Beside a conveyor belt, toothed combs hold square wafers by their edges. This part hangs two combs from a lifting arm. Datum: z 0 at the arm's underside, y 0 at its middle; mm.

- Arm: 40 wide, flanks 8 high, each within ±0.012. An M5 clamp screw comes down at y 0, to z -7.8.
- The part is slid along the arm by hand. However it is clamped, a point at y 45 may shift at most 0.65 along the arm.
- Combs: backs 30 wide, at y ±45, z -125.6 to -10.4. Tapping screws, 2.9 x 13, at z -119 and -17 must enter them by 7. Pegs 3.25 high, at z -85 and -51, set their height.
- Obstacle under one comb: up to 575 N upward.
- Room: down to z -143, 200 wide.
- It rides on the lift, so save weight.
- Two per lift, 400 a year.

Squareness on the arm matters more here than strength. I mill the part from 6061-T6 plate, both faces and then on edge for the notch, and anodise it.

- **Notch, 40.06 wide:** with its flanks also held to ±0.012, the play is at most 0.108, and a comb can shift 0.108 / 8 x 45 = 0.61. An M5 thread in the notch's floor takes the clamp screw.
- **Legs, 30 wide:** they back the combs over their full width. The 60 x 93 opening between them saves 0.12 kg.
- **Bridge, 31 high below the arm:** a load on one comb acts 25 outside the arm's flank, so 575 x 25 / (8 x 31² / 6) = 11 MPa.
- **Rear channels, 2 deep:** they leave 6 under the screw heads, so a 13 long screw enters the comb by 7. Through the full 8 it would enter by 5.
- **Holes, 3.4:** screws pass freely, and the pegs have 0.15 of play in height.

The model, in CadQuery:

```python
"""Yoke. Its origin lies in the notch's floor; the combs sit on its +x face."""

import cadquery as cq

PITCH = {2: 0.4, 3: 0.5, 4: 0.7, 5: 0.8, 6: 1}
CLEAR = {2: 2.2, 3: 3.4, 4: 4.5, 5: 5.5, 6: 6.6}
TAP_DEEP = {3: 7.5, 4: 10, 5: 12}  # blind threads
ARM_Z, ARM_W, ARM_T = 170, 40, 8
COMB_W = 30
COMB_Z = 102
COMB_HOLE_PITCH = 34
COMB_PEGS, COMB_HOLES = ([side * k * COMB_HOLE_PITCH for side in (-1, 1)] for k in (0.5, 1.5))
YOKE_W, YOKE_H, YOKE_T, YOKE_BRIDGE, YOKE_R = 120, 132, 8, 39, 3.5
YOKE_SHOULDER_W, YOKE_SHOULDER_H = 9.5, 8
YOKE_PLAY = 0.06  # a close fit, which slides once anodised and keeps the yoke square while its screw is tightened
YOKE_NOTCH_W = ARM_W + YOKE_PLAY
YOKE_CHANNEL_W, YOKE_CHANNEL_L, YOKE_CHANNEL_DEEP = 20, 116, 2
LEG_Y = (YOKE_W - COMB_W) / 2
YOKE_HOLES = [(y, COMB_Z - ARM_Z + z) for y in (-LEG_Y, LEG_Y) for z in COMB_HOLES + COMB_PEGS]


def span(u0, u1, v0, v1, depth, radius):
    """A rounded block between two corners, rising from the yoke's back face."""
    return (
        cq.Workplane("YZ", origin=(-YOKE_T / 2, (u0 + u1) / 2, (v0 + v1) / 2))
        .rect(u1 - u0, v1 - v0)
        .extrude(depth)
        .edges("|X")
        .fillet(radius)
    )


def tap(body, d):
    """Blind threads, drilled three pitches deeper."""
    depth = TAP_DEEP[d]
    for size, deep in ((d, depth), (d - PITCH[d], depth + 3 * PITCH[d])):
        body = body.copyWorkplane(cq.Workplane("XY")).pushPoints([(0, 0)]).hole(size, deep)
    return body


def yoke_outline():
    side = [
        (YOKE_W / 2, ARM_T - YOKE_H),
        (YOKE_W / 2, ARM_T - YOKE_SHOULDER_H),
        (YOKE_W / 2 - YOKE_SHOULDER_W, ARM_T),
        (YOKE_NOTCH_W / 2, ARM_T),
        (YOKE_NOTCH_W / 2, 0),
    ]
    return [*side, *[(-y, z) for y, z in reversed(side)]]


half, bottom = YOKE_W / 2, ARM_T - YOKE_H
below = bottom - 2 * YOKE_R  # keeps the lower roundings clear of the legs

yoke = (
    cq.Workplane("YZ", origin=(-YOKE_T / 2, 0, 0))
    .polyline(yoke_outline())
    .close()
    .extrude(YOKE_T)
    .cut(span(COMB_W - half, half - COMB_W, below, ARM_T - YOKE_BRIDGE, YOKE_T, YOKE_R))
    .edges("<Z and <X")
    .chamfer(YOKE_CHANNEL_DEEP)
)

# channels for the screw heads
for y in (-LEG_Y, LEG_Y):
    yoke = yoke.cut(
        span(
            y - YOKE_CHANNEL_W / 2,
            y + YOKE_CHANNEL_W / 2,
            below,
            bottom + YOKE_CHANNEL_L,
            YOKE_CHANNEL_DEEP,
            YOKE_R,
        )
    )

yoke = (
    yoke.copyWorkplane(cq.Workplane("YZ", origin=(YOKE_T / 2, 0, 0)))
    .pushPoints(YOKE_HOLES)
    .hole(CLEAR[3])
)

result = tap(yoke, 5)
```
